A generator's alternator is lifted by one point on top of its round steel shell while it is offered up to the engine. The shell is 488 mm outside and 6 mm thick, with its axis level. Measured along the shaft from the engine's face, the lifting point belongs at 320 mm. The shell's top is free from 200 to 390 mm, and 100 mm upward. The crane's shackle has a 25 mm pin. The alternator weighs up to 600 kg and hangs tail down, so the pull can lean 25 degrees from the upright, along the shaft. The lug stays on the machine, in warm and sometimes damp air. We need 1,000 a year.

The whole weight, 5.9 kN, hangs on this one plate, and part of it pulls across its thickness. I cut it by laser from 12 mm S235, which welds well to the shell. Its foot follows the shell's 488 mm curve, so the weld has no gap to fill.

The plate is about 95 mm wide at the shell and narrows upward, with corners of 25 mm radius. The 35 mm eye sits 38 mm above the shell and takes the 25 mm pin with room to tilt.

Leaning by 25 degrees, the pull has 2.5 kN along the shaft, on a lever of 55 mm to the top of the eye. That gives 138 N m on 95 × 12² / 6 = 2,280 mm³, or 61 MPa, and the direct pull adds 5 MPa. A jerk that doubles the load still leaves it well under the yield of 235 MPa.

The model, in CadQuery:

```python
"""Lifting lug. The origin is on top of the shell, 320 mm along the shaft from the engine's face; Y is up, Z runs along the shaft."""

import cadquery as cq

SHELL_OD = 488
LUG_T = 12

lug = (
    cq.Workplane("XY")
    .polyline([(-50, -15), (50, -15), (35, 75), (-35, 75)])
    .close()
    .extrude(LUG_T / 2, both=True)
    .edges("|Z")
    .edges(">Y")
    .fillet(25)
)

shell = cq.Workplane("XY").center(0, -SHELL_OD / 2).circle(SHELL_OD / 2).extrude(LUG_T / 2, both=True)
eye = cq.Workplane("XY").center(0, 38).circle(35 / 2).extrude(LUG_T / 2, both=True)

result = lug.cut(shell).cut(eye)
```
